The battery of a driverless pallet truck weighs 62 kg and slides in sideways from a trolley. Design the floor on which it slides and stands.

Datum: the battery's centre in plan, at the floor's top face. x runs along the truck, y across it toward the loading door.
- Cross walls: faces at x -107 and x +107. They carry the floor.
- Side walls: inner faces at y ±407. They are clamped against the cross walls during welding, and the floor must not hold them off.
- Battery: 620 long in y. Its lug, 8 thick, is held at the door by two M8 x 16 screws at x ±55, y 328.
- Keepers: two, 8 thick, welded on this floor at x ±55, y -362 to -342. They end the battery's slide and hold down its other lug.
- A cable with a 15 mm plug passes down at x 0, y -372, in a grommet for a 25 mm hole.
- The top must be free of steps.
- Yearly need: 150.

Sliding and standing need only a flat plate, so this is 8 mm S235, laser-cut with all three holes; the two for the screws are cut at 6.8 mm and then tapped M8. Strength doesn't set the thickness: 608 N over a 214 mm span bends a 620 mm width to under 3 MPa. The thread does. An M8 x 16 screw through the 8 mm lug leaves 8 mm to engage, and the plate gives it all of that.

The plate is 214 long, to meet both cross walls where it is welded. Across the truck it is 811, which leaves 1.5 mm at each side wall. A full 814 could hold those walls apart when they are clamped.

Two M8 threads lie near the door, within reach of a key. The 25 mm hole lies beyond the battery's far end, so the cable passes clear of the sliding pack.

CAD program (build123d, mm):

```python
"""Battery floor. x counts from the truck's origin, so the brief's datum lies at x 415; y and z are as in the brief."""

from build123d import *

SIDES = (-1, 1)
X, Y, Z = Vector(1, 0, 0), Vector(0, 1, 0), Vector(0, 0, 1)
BASE = (Align.CENTER, Align.CENTER, Align.MIN)
PLUG_DUCT = 25
HALF = 415
FRONT = 300
WALL = 8
INNER = HALF - WALL
BULKHEAD_X = 530
FLOOR_PLAY = 1.5  # at each end of the battery's floor: the hull's sides are clamped and welded to front wall and bulkhead, and clear the floor
CHASE_Y = 362
BATTERY_X = 415
LUG_END = 342
BATTERY_SCREWS = [(s * 55, LUG_END - 14) for s in SIDES]  # they hold the lug at the door; the other lug slides under two keepers


def facing(spot, way):
    """A place at spot whose z axis points along way."""
    return Plane(origin=spot, z_dir=way, x_dir=Y if abs(Vector(way).X) > 0.99 else Y.cross(Vector(way)) if abs(Vector(way).Y) < 0.01 else X).location


def outline(corners, plane=Plane.XY):
    """A face through corners (u, v) or (u, v, radius)."""
    area = sum(a[0] * b[1] - b[0] * a[1] for a, b in zip(corners, [*corners[1:], corners[0]]))
    with BuildSketch() as sketch:
        Polygon(*[c[:2] for c in (corners if area > 0 else corners[::-1])], align=None)
        for u, v, radius in (c for c in corners if len(c) > 2):
            fillet(sketch.vertices().sort_by_distance((u, v, 0))[0], radius)
    return plane * sketch.sketch


def panel(u0, u1, v0, v1, radius=0, plane=Plane.XY):
    """A rectangular face, with rounded corners if a radius is given."""
    return outline([(u, v, radius) if radius else (u, v) for u, v in ((u0, v0), (u1, v0), (u1, v1), (u0, v1))], plane)


def bosses(spots, way, d, length, mode=Mode.ADD):
    with Locations(*[facing(spot, way) for spot in spots]):
        Cylinder(d / 2, length, align=BASE, mode=mode)


def holes(spots, way, d, depth):
    bosses(spots, way, d, depth, Mode.SUBTRACT)


def at_z(spots, z):
    return [(x, y, z) for x, y in spots]


def shifted(spots, du, dv=0):
    return [(u + du, v + dv) for u, v in spots]


with BuildPart() as floor:
    extrude(panel(FRONT + WALL, BULKHEAD_X - WALL, FLOOR_PLAY - INNER, INNER - FLOOR_PLAY), -WALL)
    holes(at_z(shifted(BATTERY_SCREWS, BATTERY_X), 0), -Z, 8, WALL)
    holes([(BATTERY_X, -CHASE_Y - 10, 0)], -Z, PLUG_DUCT, WALL)

result = floor.part
```
